For 2,400 drone motors a year we need the shaft that joins the rotor to its bearings and centres the propeller. Heights count from the motor's mounting face: two bearings with 12 mm bores sit at 0 to 6 and 20 to 26 mm; the rotor's bell has a 12 mm bore from 27 mm up to a recess 15.5 mm wide and 1.2 mm deep in its top at 35 mm; between the upper bearing and the bell, a wave washer, 0.8 mm high as fitted, and a 0.2 mm shim push the bell up with 25 N; the propeller (10.2 mm bore) and its clamp plate reach from the bell's top at 35 mm to 44 mm. The propeller is screwed to the bell, which lifts with 74 N, and this must reach the lower bearing through a 1 mm shim and a 12 x 1 mm circlip below it, in rain, with a fixed wall at -5 mm.

Torque goes straight from bell to propeller, so the shaft only locates and holds against lift. It can be hollow.

I turn it in 303 stainless, which stands the rain and machines well, and grind the seats. The journal is 11.98 mm, so it slides through both bearings without forcing their balls. Above them it grows to 12.04 mm for a press fit in the bell. A 15 mm head, 1 mm thick, sits in the bell's recess and takes the lift, so the press fit need not.

The circlip's groove, 11.5 x 1.1 mm, starts 1 mm below the lower bearing to leave room for the shim. Its shoulder has 8.9 mm² and carries the wave washer's 25 N besides the lift of 74 N, so 99 N gives about 11 MPa. The end at -3.5 mm clears the wall by 1.5 mm.

The 10 mm pilot ends flush with the clamp plate. Bores of 9 and 7 mm from below save weight and leave the top closed to rain.

CAD program (CadQuery, mm):

```python
"""Motor shaft. Its head takes the bell's lift, and the circlip hands it to the lower bearing"""

import math
import cadquery as cq

PLATE = 2  # flat metal pieces
MOTOR_H = 35
BEARING_BORE = 12
TOWER_H = 26
SHIM_T = 1
CIRCLIP_GROOVE_D = 11.5
CIRCLIP_GROOVE_W = 1.1
WAVE_H = 0.8
THIN_SHIM_T = 0.2
BELL_UNDER = TOWER_H + WAVE_H + THIN_SHIM_T
SHAFT_END, SHAFT_BORE, SHAFT_HEAD_D, SHAFT_HEAD_T, SHAFT_PRESS = -3.5, 9, 15, 1.2, 0.04
JOURNAL_D = BEARING_BORE - 0.02  # the rotor slides in with no force through the balls; a weak retaining compound keeps the rings from creeping
PROP_HUB_T = 7
PROP_PILOT = 10
CLAMP_TOP = MOTOR_H + PROP_HUB_T + PLATE


def tan(angle):
    return math.tan(math.radians(angle))


def turned(profile):
    """A solid of revolution about z, through (diameter, z) points."""
    return (
        cq.Workplane("XZ")
        .polyline([(d / 2, z) for d, z in profile])
        .close()
        .revolve(360, (0, 0, 0), (0, 1, 0))
    )


JOURNAL_END = TOWER_H + 0.3
SHAFT_LOW = [(BEARING_BORE - 1, SHAFT_END), (JOURNAL_D, SHAFT_END + 0.5), (JOURNAL_D, JOURNAL_END), (BEARING_BORE + SHAFT_PRESS, JOURNAL_END + 0.5),
             (BEARING_BORE + SHAFT_PRESS, MOTOR_H - SHAFT_HEAD_T), (SHAFT_HEAD_D, MOTOR_H - SHAFT_HEAD_T)]
SHAFT_TOP = [(PROP_PILOT - 1, CLAMP_TOP), (PROP_PILOT, CLAMP_TOP - 0.5), (PROP_PILOT, MOTOR_H - 0.2), (SHAFT_HEAD_D, MOTOR_H - 0.2)]
SHAFT_HOLLOWS = [(SHAFT_BORE, BELL_UNDER + 2), (PROP_PILOT - 3, CLAMP_TOP - 3)]  # drilled from below: diameter, end

shaft = turned([(0, SHAFT_END), *SHAFT_LOW, *SHAFT_TOP[::-1], (0, CLAMP_TOP)])
for d, end in SHAFT_HOLLOWS:
    shaft = shaft.cut(turned([(0, SHAFT_END), (d, SHAFT_END), (d, end), (0, end + d / 2 * tan(20))]))

circlip_groove = (
    cq.Workplane("XY", origin=(0, 0, -SHIM_T - CIRCLIP_GROOVE_W))
    .circle(SHAFT_HEAD_D / 2)
    .circle(CIRCLIP_GROOVE_D / 2)
    .extrude(CIRCLIP_GROOVE_W)
)

result = shaft.cut(circlip_groove)
```
